Design the detachable left wing tip panel of a 2.2 m electric trainer. All positions are in mm from the leading edge at the joint: x outboard, y aft, z up.

- It continues a NACA 4412 wing of 258 chord at 2.9° and reaches x 640, with about 14 dm² of area. The tip must stall last.
- Lift at 3 g: 50 N.
- Carbon tubes are glued in: 15.3 diameter to x 305 at y 76, z 5.5, followed in line by 12.9 to x 450; and 13.3 to x 125 at y 163, z 1.
- The joint's frame takes the first 2.5. Its bosses round the two sleeves, 20 and 18 in diameter, reach 6 further.
- An aileron hinges at mid-thickness, on a line from y 204 at the joint to y 184 at x 445. Three hinge shanks, 2.6 thick, reach 17 forward at x 148.7, 281.5 and 413.4.
- The aileron's drive needs 10.5 ahead of that line over the first 11 of span.
- Yearly need: 1,000.

The tubes carry the 50 N, so the panel itself can be solid bead foam, moulded to shape. A tip chord of 190 mm gives 0.64 × (0.258 + 0.190) / 2 = 0.143 m². Twisting the tip down to 0° keeps it flying after the root has stalled.

Round holes with 0.1 mm for glue take the tubes, stepping from 15.4 to 13.0 mm where the tip tube carries on. That tube stops at x 450, where the thinning section still leaves about 4 mm of foam below it. Notches at the joint clear the frame's bosses.

The aileron's bay is cut 0.6 mm ahead of the hinge line, and deepened to 11.1 mm beside the drive. Each hinge gets a notch for its knuckle, 6 mm wide and reaching 5 mm ahead of the hinge line, and a 2.7 mm hole drilled after moulding. The trailing edge is 3 mm thick so that beads fill it.

CAD program (CadQuery, mm):

```python
"""Left outer panel, drawn on the aircraft's datum: the leading edge at the joint, from which the brief measures, lies at x 450, y 352, z 204."""

import math
import cadquery as cq

HALF_SPAN = 1090
JOINT_X = 450
LE_Y, LE_Z, CHORD, INCIDENCE = 352, 204, 258, 2.9
TIP_LE_Y, TIP_LE_Z, TIP_CHORD, TIP_INCIDENCE = 358, 205, 190, 0
WING_THICK, WING_CAMBER = 0.12, 0.04  # NACA 4412
TRAILING_EDGE = 3  # the least that the foam fills
TIP_ROUND = 24
TIP_ROWS = [(TIP_ROUND, 0, 1), (16, 1, 0.96), (9, 4, 0.84), (3, 10, 0.6), (0, 18, 0.3)]
WEB = 2.5
GLUE = 0.05
SPARS = ((428, 209.5, 12.8, 15.3, 750), (515, 205, 10.7, 13.3, 570))  # ground to slide in bores of 13 and 11; the rear one's play takes up the error in their pitch
SLEEVE_BOSS = (2.3, 10, 6)  # wall; height on the fuselage's frames and on the outer panels'
SLEEVE_OVER = 5
TIP_SPAR, TIP_SPAR_D = (725, 900), 12.9  # glued into the end of the main sleeve
AILERON_HINGE = ((JOINT_X, 556), (895, 536))
AILERON_HINGES_X = (600, 733, 865)
HINGE_GAP = 0.6
HINGE_SHANK, HINGE_REACH, HINGE_NOTCH = 2.6, 17, (10, 6)
SERVO_BACK = 1.2  # mouth of the servo box behind the joint
STUD_ARM = 7
HORN_BOSS = (7, 12.2)


def between(a, b, t):
    return a + (b - a) * t


def foil_line(s, thick, camber):
    """Camber and half thickness of a four-digit section at the share s of its chord."""
    rise = camber * ((0.8 * s - s * s) / 0.16 if s < 0.4 else (0.2 + 0.8 * s - s * s) / 0.36)
    return rise, 5 * thick * (0.2969 * math.sqrt(s) - 0.126 * s - 0.3516 * s ** 2 + 0.2843 * s ** 3 - 0.1036 * s ** 4)


def foil_points(lead, height, chord, thick, camber, incidence):
    """(aft, up) from the upper trailing edge round the nose to the lower one."""
    cos, sin = math.cos(math.radians(incidence)), math.sin(math.radians(incidence))
    points = []
    for k in range(-12, 13):
        turn = k * math.pi / 12
        s = 1 - math.cos(turn / 2)
        rise, half = foil_line(s, thick, camber)
        aft = s * chord
        up = rise * chord - math.copysign(half * chord + s * TRAILING_EDGE / 2, turn)
        points.append((lead + aft * cos + up * sin, height - aft * sin + up * cos))
    return points


def wing_station(x):
    """Leading edge, its height, chord and incidence at x."""
    t = max(x - JOINT_X, 0) / (HALF_SPAN - JOINT_X)
    return between(LE_Y, TIP_LE_Y, t), between(LE_Z, TIP_LE_Z, t), between(CHORD, TIP_CHORD, t), between(INCIDENCE, TIP_INCIDENCE, t)


def wing_middle(x, y):
    """Height of the wing's middle."""
    lead, height, chord, incidence = wing_station(x)
    s = min(max((y - lead) / chord, 0), 1)
    rise, _ = foil_line(s, WING_THICK, WING_CAMBER)
    return height + rise * chord - (y - lead) * math.tan(math.radians(incidence))


def wing_section(x, setback=0.0, share=1.0):
    lead, height, chord, incidence = wing_station(x)
    outline = foil_points(lead + setback, height + setback / 6, chord - setback, WING_THICK * share, WING_CAMBER * (1 - setback / 60), incidence)
    points = [cq.Vector(x, y, z) for y, z in outline]
    return cq.Wire.assembleEdges([
        cq.Edge.makeSpline(points, parameters=list(range(len(points)))),
        cq.Edge.makeLine(points[-1], points[0]),
    ])


def outer_skin():
    panel = cq.Solid.makeLoft([wing_section(JOINT_X + WEB), wing_section(HALF_SPAN - TIP_ROUND)], True)
    tip = cq.Solid.makeLoft([wing_section(HALF_SPAN - inset, setback=back, share=share) for inset, back, share in TIP_ROWS])
    return cq.Workplane(obj=panel).union(cq.Workplane(obj=tip))


def servo_plane():
    """The servo and its surface: z along the hinge, away from the servo; x toward the trailing edge."""
    a, b = (cq.Vector(x, y, wing_middle(x, y)) for x, y in AILERON_HINGE)
    along = (b - a).normalized()
    chord = cq.Vector(0, 30, wing_middle(JOINT_X, a.y + 30) - a.z)
    return cq.Plane(a - along * SERVO_BACK, xDir=chord - along * chord.dot(along), normal=along)


AILERON_END = AILERON_HINGE[1][0] - JOINT_X
AILERON_HINGES = [x - JOINT_X for x in AILERON_HINGES_X]
HORN_ROOM = STUD_ARM + HORN_BOSS[0] / 2 + HINGE_GAP  # what the horn needs ahead of the hinge line


def slab(plane, xs, ys, zs):
    """A block between three pairs of limits on a plane's axes."""
    return (
        cq.Workplane(plane)
        .transformed(offset=(xs[0], ys[0], zs[0]))
        .box(xs[1] - xs[0], ys[1] - ys[0], zs[1] - zs[0], centered=False)
    )


def fixed_surface(skin, plane, end, stations):
    """A wing panel with the cut-out for its control surface."""
    long, wide = HINGE_NOTCH
    notches = cq.Workplane(plane).pushPoints([(0, 0, z) for z in stations]).box(long, 40, wide)
    # Holes for the hinge points, ahead of the hinge line
    holes = (
        cq.Workplane(cq.Plane(plane.origin, xDir=plane.zDir, normal=plane.xDir * -1))
        .pushPoints([(z, 0) for z in stations])
        .circle(HINGE_SHANK / 2 + GLUE)
        .extrude(HINGE_REACH + 1)
    )
    return (
        skin
        .cut(slab(plane, (-HINGE_GAP, 90), (-25, 25), (-10, end + 1.5)))
        .cut(slab(plane, (-HORN_ROOM, 1), (-25, 25), (-10, HORN_BOSS[1] + HINGE_GAP)))
        .cut(notches)
        .cut(holes)
    )


def outer_panel():
    """The panel with holes for the two sleeves and the tip spar, and notches for the frame's bosses."""
    panel = fixed_surface(outer_skin(), servo_plane(), AILERON_END, AILERON_HINGES)
    tubes = [(y, z, sleeve, reach + SLEEVE_OVER) for y, z, _, sleeve, reach in SPARS] + [(*SPARS[0][:2], TIP_SPAR_D, TIP_SPAR[1])]
    for y, z, d, end in tubes:
        panel = panel.cut(cq.Workplane("YZ", origin=(JOINT_X, y, z)).circle(d / 2 + GLUE).extrude(end - JOINT_X))
    for y, _, _, sleeve, _ in SPARS:
        half = sleeve / 2 + SLEEVE_BOSS[0] + 0.2
        panel = panel.cut(slab("XY", (JOINT_X, JOINT_X + WEB + SLEEVE_BOSS[2] + 0.2), (y - half, y + half), (180, 240)))
    return panel


result = outer_panel()
```
